A prize crane's grabber is guided by a telescope under its trolley. This is the fixed, largest stage, in full view of the players. Distances are downward from the trolley's underside.
- A brass flange, 6 mm thick with a 35.1 mm hole, holds the top end flush with the trolley.
- The next stage slides inside. Its top cap is 32.6 mm in diameter.
- A plastic guide ring, 20 mm long and 33.08 mm in diameter, goes into the lower end. It has a snap edge of 33.6 mm, 17.5 mm above the tube's end.
- The next stage carries a 5.6 mm screw head at the rear, 36 mm down when raised. It must be kept from turning, free to rise 12 mm more, and stopped after 157 mm of descent.
- The grabber's top comes up to 281 mm, and in overtravel 12 mm higher.
- Load at the stop: about 0.35 kg, the weight of the inner stages that hang there. 8,000 a year.

A drawn tube of 35 mm with a 1 mm wall fits the flange and leaves a 33 mm bore, 0.4 mm more than the cap. Brass solders readily to the brass flange, and the two are then chromed together for looks.

The tube is sawn to 265 mm. That leaves 16 mm above the raised grabber, enough for its 12 mm of overtravel.

One slot in the rear wall does both jobs of the screw head. It is 5.8 mm wide, so the head has 0.2 mm of play and the stage can't turn. It runs from 19 to 196 mm. The head lands on its lower end after 157 mm, and at the top it stays clear even after the extra 12 mm. Below the slot 69 mm of closed tube remain, which keep the end round where the guide ring sits.

A groove 0.35 mm deep inside takes the ring's snap edge, and 0.65 mm of wall is left behind it.

The part in FreeCAD (millimetres):

```python
"""Outer tube. z runs upward: the trolley's underside is at z = 365 and the tube's lower end at z = 100. The rear is toward +y."""

import FreeCAD as App
import Part
from FreeCAD import Vector

COLLAR_TOP = 84
TUBE_D, TUBE_WALL, STAGE_STROKE = (35, 30, 25, 20), 1, 157
TUBE_FOOT = (100, 101, 101, COLLAR_TOP)
CAP_HEAD = 3
CAP_PLUG = 10
KEY_DOWN = 5
KEY_SLOT_W = 5.8
TROLLEY_FOOT = 365
PLUNGER_DROP = 28
OVERTRAVEL = 12
TUBE_TOP = (TROLLEY_FOOT, *(TROLLEY_FOOT - PLUNGER_DROP - CAP_HEAD - k * (CAP_HEAD + CAP_PLUG) for k in range(3)))
GUIDE_L = (20, 12, 12)  # of the bushes; the outer one still holds the second tube at the end of the overtravel
BARB, BARB_GROOVE = 0.3, 2.5  # on each bush; it snaps into a groove in its tube
BARB_AT = tuple(length - BARB_GROOVE for length in GUIDE_L)


def key_height(stage):
    return TUBE_TOP[stage] - KEY_DOWN


def key_slot(stage):
    """Lower and upper centre of the slot in which the next stage's key runs."""
    return key_height(stage + 1) - STAGE_STROKE + 0.1, key_height(stage + 1) + (OVERTRAVEL if stage == 0 else 0) + 2


stage = 0

radius = TUBE_D[stage] / 2
foot = Vector(0, 0, TUBE_FOOT[stage])
height = TUBE_TOP[stage] - TUBE_FOOT[stage]
tube = Part.makeCylinder(radius, height, foot).cut(Part.makeCylinder(radius - TUBE_WALL, height, foot))

# groove for the bush's barb
groove_foot = Vector(0, 0, TUBE_FOOT[stage] + BARB_AT[stage] - 0.1)
tube = tube.cut(Part.makeCylinder(radius - TUBE_WALL + BARB + 0.05, BARB_GROOVE, groove_foot))

# slot at the back
low, high = key_slot(stage)
r = KEY_SLOT_W / 2
slot = Part.Wire([
    Part.LineSegment(Vector(r, 0, low), Vector(r, 0, high)).toShape(),
    Part.Arc(Vector(r, 0, high), Vector(0, 0, high + r), Vector(-r, 0, high)).toShape(),
    Part.LineSegment(Vector(-r, 0, high), Vector(-r, 0, low)).toShape(),
    Part.Arc(Vector(-r, 0, low), Vector(0, 0, low - r), Vector(r, 0, low)).toShape(),
])
tube = tube.cut(Part.Face(slot).extrude(Vector(0, radius + 1, 0)))

result = tube.removeSplitter()
Part.show(result)
```
